- Tilting link of a robot's wrist; it carries the tool's drive.
- Datum: bend axis (y) crosses tool axis (z, toward the tool).
- It turns ±135° in a fork whose cheeks stand at y = ±36 and whose root is 94 mm from the bend axis.
- Bend bearings: 65 mm outside, 7 wide, from y = ±26 outward; their outer rings turn with this part.
- Bend reducer's cup: seat y = -21, 11 mm pilot, six M4 on 19, two 3 mm pins on 21.5.
- Mitre gears, 21.4 mm across, meet at the centre; one enters from +y, one lies on z.
- Tool-side shaft: two bearings 12 × 24 × 6, from z = 22 to 34, under a 44 mm retainer with three M3 on 34.
- Tool head: seat z = 56, 58 mm spigot, four M4 at x = ±26, y = ±23.
- Tool reducer's hub: set screw at z = 40.5, tightened from +x through the grease inlet there.
- Encoder setting: with the wrist straight, a 4 mm gauge pin through the -y cheek enters this part at x = -19.7, z = 38.8.
- 34 N m peak bending torque; low weight matters.
- Gears need regreasing: tool reducer, mitre gears and bend reducer, whose outlet is in its cap on the fork. 1,000 a year.

Every gram here hangs at the end of the arm, and the inside is a set of crossing rooms. That suits a cored casting in A356, made in a gravity die and tempered to T6.

The sides are at y = ±34, 2 mm clear of each cheek. The 58 mm bore for the tool head then leaves walls of 5 mm beside it. Away from the tool the body is a half drum of 37.7 mm radius about the bend axis. Its corners at the head's seat sweep a radius of 67.5 mm, which clears the fork's root by 26 mm.

The bend bearings' seats are 64.98 mm, a press fit, as the outer rings turn with the body. Behind each seat a 61 mm relief keeps the inner ring from rubbing.

The head's pilot, the retainer's seat and the 24 mm bearing bore are all cut from the tool side in one clamping, so the tool's shaft lines up with the head. Five M8 × 1 holes take grease plugs: three inlets on one side, two outlets on the other.

The model, in CadQuery:

```python
"""Wrist body."""

import math
import cadquery as cq


def ring(circle, count, start=0):
    turns = [math.radians(start + 360 * k / count) for k in range(count)]
    return [(circle / 2 * math.cos(t), circle / 2 * math.sin(t)) for t in turns]


def grid(us, vs):
    return [(u, v) for u in us for v in vs]


DRAFT = 1.2
LEAD_IN = 0.5
REAM_STOCK = 0.2
TIGHT = 0.02
PITCH = {3: 0.5, 4: 0.7}
PLUG, PLUG_PITCH = 8, 1  # DIN 906 M8x1 grease plugs
GAUGE = 4  # the pin or key that enters both links of an axis at its home, to set the encoder by
HOME_5 = ring(87, 1, 117)[0]  # on the wrist, which is straight at its home
BOSS_CIRCLE, BOSS_SCREW = 19, 4
CUP_BORE, CUP_FLOOR = 11, 3
FLEX_5_FACE, WRIST_BEARING, WRIST_SIDE = 21, 26, 34
MITRE_BACK = 21
FLEX_PIN, FLEX_PIN_LENGTH = 3, 10
WAVE_6_SCREW = 40.5
HEAD_START = 56
HEAD_BORE = 58
RETAINER_FACE = 34
WRIST_RADIUS, HEAD_SCREWS = 37.7, grid((-26, 26), (-23, 23))
SPOT_START = 38


def section(half, top, corner, level):
    """A round-bottomed outline across Y, set in by the draft from the middle to its level."""
    inset = math.tan(math.radians(DRAFT)) * abs(level)
    h, t, c = half - inset, top - inset, math.sqrt(0.5)
    outline = (
        cq.Workplane("XZ", origin=(0, level, 0))
        .moveTo(-h, 0)
        .threePointArc((-h * c, -h * c), (0, -h))
        .threePointArc((h * c, -h * c), (h, 0))
    )
    if corner:
        r = corner - inset
        u, v = h - r, t - r
        outline = (
            outline.lineTo(h, v)
            .threePointArc((u + r * c, v + r * c), (u, t))
            .lineTo(-u, t)
            .threePointArc((-u - r * c, v + r * c), (-h, v))
        )
    else:
        outline = outline.lineTo(h, t).lineTo(-h, t)
    return outline.close().val()


def drafted(half, top, corner, start, end, edge):
    """An outline that tapers from the middle to both ends, with rounded ends."""
    wires = [section(half, top, corner, level) for level in (start, 0, end)]
    return cq.Workplane(obj=cq.Solid.makeLoft(wires, True)).faces("<Y or >Y").edges().fillet(edge)


def tap(d, depth):
    return [(d, depth), (d - PITCH[d], depth + 2.5 * PITCH[d])]


def pin(d, depth):
    return [(d, depth), (d - REAM_STOCK, depth + 1)]


def drill(body, face, points, steps):
    """Cuts holes with steps of (diameter, depth) into a face."""
    for d, depth in steps:
        body = body.cut(face.pushPoints(points).circle(d / 2).extrude(-depth))
    return body


# skin
body = drafted(WRIST_RADIUS, HEAD_START + 3, 0, -WRIST_SIDE, WRIST_SIDE, 2)
for x, y in grid((-1, 1), (-1, 1)):
    triangles = [
        cq.Wire.makePolygon(
            [(x * (24 + out), y * 36, z), (x * 54, y * (6 + out), z), (x * 54, y * 36, z)],
            close=True,
        )
        for z, out in ((22, 13), (42, 0), (62, 0))
    ]
    body = body.cut(cq.Workplane(obj=cq.Solid.makeLoft(triangles, True)))

# core
body = body.cut(drafted(29, 15, 4, -12, 18, 3))

# head face
body = body.cut(cq.Workplane("XY", origin=(0, 0, HEAD_START)).rect(84, 72).extrude(4))

# gear way, bevel shaft bearings and housing pilot
head_r, shaft_r = HEAD_BORE / 2, 12
head_bores = (
    cq.Workplane("XZ")
    .polyline([
        (0, 14), (11, 14), (11, MITRE_BACK + 1),
        (shaft_r, MITRE_BACK + 1), (shaft_r, RETAINER_FACE - LEAD_IN), (shaft_r + LEAD_IN, RETAINER_FACE),
        (head_r, RETAINER_FACE), (head_r, HEAD_START - LEAD_IN), (head_r + LEAD_IN, HEAD_START),
        (head_r + LEAD_IN, HEAD_START + 1), (0, HEAD_START + 1),
    ])
    .close()
    .revolve(360, (0, 0, 0), (0, 1, 0))
)
body = body.cut(head_bores)

# bend bearings and inner ring reliefs, with the flexspline seat at -Y and the gear way at +Y
bend_r, pilot_r = (65 - TIGHT) / 2, CUP_BORE / 2
flexspline_seat = [
    (0, -18), (pilot_r, -18), (pilot_r, LEAD_IN - FLEX_5_FACE), (pilot_r + LEAD_IN, -FLEX_5_FACE),
    (23, -FLEX_5_FACE), (23, 1 - WRIST_BEARING),
]
gear_way = [(0, 17), (12, 17), (12, WRIST_BEARING - 1)]
for way, inner in ((-1, flexspline_seat), (1, gear_way)):
    bearing_seat = [
        (30.5, way * (WRIST_BEARING - 1)), (30.5, way * WRIST_BEARING),
        (bend_r, way * WRIST_BEARING), (bend_r, way * (WRIST_SIDE - LEAD_IN)),
        (bend_r + LEAD_IN, way * WRIST_SIDE), (bend_r + LEAD_IN, way * (WRIST_SIDE + 1)),
        (0, way * (WRIST_SIDE + 1)),
    ]
    body = body.cut(
        cq.Workplane("XY").polyline(inner + bearing_seat).close().revolve(360, (0, 0, 0), (0, 1, 0))
    )

# flange housing and retainer
body = drill(body, cq.Workplane("XY", origin=(0, 0, HEAD_START)), HEAD_SCREWS, tap(4, 12))
body = drill(body, cq.Workplane("XY", origin=(0, 0, RETAINER_FACE)), ring(34, 3, 30), tap(3, 7))

# flexspline, flexspline pins and home 5
flex_face = cq.Workplane("XZ", origin=(0, -FLEX_5_FACE, 0))
body = drill(body, flex_face, ring(BOSS_CIRCLE, 6), [(BOSS_SCREW, 9)])
body = drill(body, flex_face, ring(21.5, 2, 90), pin(FLEX_PIN, FLEX_PIN_LENGTH - CUP_FLOOR))
body = drill(body, cq.Workplane("XZ", origin=(0, -WRIST_SIDE, 0)), [HOME_5], pin(GAUGE, 5))

# plugs in spot faces 1 deep
plug_steps = [(12, 1), (PLUG, 1 + PLUG + 2), (PLUG - PLUG_PITCH, 1 + 11)]
inlet_face = cq.Workplane("YZ", origin=(SPOT_START, 0, 0))
outlet_face = cq.Workplane("ZY", origin=(-SPOT_START, 0, 0))
# grease inlets: reducer 6 with the way for its key, mitre gears, reducer 5
body = drill(body, inlet_face, [(0, WAVE_6_SCREW), (3, 0), (-19, 0)], plug_steps)
# grease way 5
body = drill(body, inlet_face, [(-19, 0)], [(PLUG - PLUG_PITCH, 1 + 20)])
# grease outlets: reducer 6, mitre gears
body = drill(body, outlet_face, [(WAVE_6_SCREW, 0), (0, 3)], plug_steps)

result = body
```
